Under the load deck of an indoor delivery robot, two parallel steel rails, 25 mm square, lie with their inner faces 305 mm apart. This member joins them, flush with their tops, and the deck plate rests on it; goods can put 1,000 N on its middle. At one of its two places it crosses above an equipment rail on the floor, about 180 mm below, whose two M4 screws lie directly under the member, 88 mm either side of its middle, and must be fitted and removed from above with a straight driver. The depth available is 40 mm, and 200 are needed a year.

The member is a short beam that must not block two screws. I take square tube, 25 x 25 x 2 mm in S355, sawn to 305 mm so that it fits between the rails and is welded there at the same depth. As a simply supported beam it sees 1,000 x 305 / 4 = 76 N m in the middle, which is 62 MPa on a section modulus of about 1,230 mm³.

Moving the tie aside would leave the deck unsupported there, so the driver goes through it. An 11 mm hole in the top and bottom walls at 88 mm each side passes the screw's head and the tool. There the moment is only 32 N m, and the weakened section sees about 42 MPa. Both places get the same drilled piece, which saves a second part.

The part in CadQuery (millimetres):

```python
"""Top tie."""

import cadquery as cq

TUBE, TUBE_WALL, TUBE_R = 25, 2, 3
RAIL_X, DRIVER_WAY = 165, 11
TIE_L = 2 * RAIL_X - TUBE
DIN_AT = (0, 330)
DIN_SCREWS = 176
SIDES = (-1, 1)  # the robot's right, then its left

DIN_NUTS = [(DIN_AT[0] + s * DIN_SCREWS / 2, DIN_AT[1]) for s in SIDES]

bore = (
    cq.Workplane("XY")
    .box(TIE_L, TUBE - 2 * TUBE_WALL, TUBE - 2 * TUBE_WALL)
    .edges("|X")
    .fillet(TUBE_R - TUBE_WALL)
)
tube = cq.Workplane("XY").box(TIE_L, TUBE, TUBE).edges("|X").fillet(TUBE_R).cut(bore)

# a driver reaches the top-hat rail's screws through it
driver_ways = (
    cq.Workplane("XY")
    .pushPoints([(x, 0) for x, _ in DIN_NUTS])
    .circle(DRIVER_WAY / 2)
    .extrude(TUBE, both=True)
)

result = tube.cut(driver_ways)
```
